Walkway brackets are welded to the sides of hollow beams whose walls are only 8 or 10 mm thick. I want a piece between bracket and wall that spreads the load; 330 a year.

From the piece's centre: most carry the end of a 60 x 60 mm square tube, set centrally. A few carry a flat bar 60 mm wide and 8 mm thick, or the 70 mm edge of an 8 mm plate, both lying level. The beam's side is flat for at least 200 mm in height. At four of the brackets on each machine, a 90 mm hole in that side reaches 20 to 25 mm under the piece, at a lower corner.

The worst load is a fitter at the walkway's edge: 1.5 kN, 1.0 m out from the beam. Everything is welded and stands indoors.

The fitter's weight makes 1.5 kN m at the wall. Welded on directly, a 60 mm tube would pull at its upper edge with 1.5 / 0.06 = 25 kN, on a thin wall.

A plate 90 mm high brings that down to 1.5 / 0.09 = 17 kN, and spreads it over 80 mm of width instead of 60. So the long side stands upright. The width leaves 10 mm on each side of the tube for its weld, and 5 mm beside the 70 mm plate edge.

At 8 mm it is as thick as the thinner beam wall. It is sawn from S235 flat bar, with no holes and no handing, and painted with the beam. One size suits all three kinds of attachment.

Four plates on each machine are not fully seated, as a lower corner lies over a 90 mm hole in the beam. Their lower edge bears on as little as 57 mm instead of 80, and up to 55 mm of one side can't be welded to the wall. Before the beams are cut, each of these holes must move 50 mm along the beam, away from the plate; that leaves at least 25 mm of wall between them.

CAD program (build123d, mm):

```python
"""Seat plate."""

from build123d import *

SEAT_PLATE = (80, 90, 8)
ON, UNDER = (Align.CENTER, Align.CENTER, Align.MIN), (Align.CENTER, Align.CENTER, Align.MAX)


def top(z):
    return Plane.XY.offset(z)


def holes(d, points, plane, depth):
    """Holes from a plane into the piece that is being built."""
    with Locations(plane), Locations(*points):
        Cylinder(d / 2, depth, align=UNDER, mode=Mode.SUBTRACT)


def plate(size, *drillings, align=ON):
    """A rectangular plate on z = 0 with through holes: (diameter, places), ..."""
    with BuildPart() as piece:
        Box(*size, align=align)
        for d, points in drillings:
            holes(d, points, top(size[2]), size[2])
    return piece.part


result = plate(SEAT_PLATE)
```
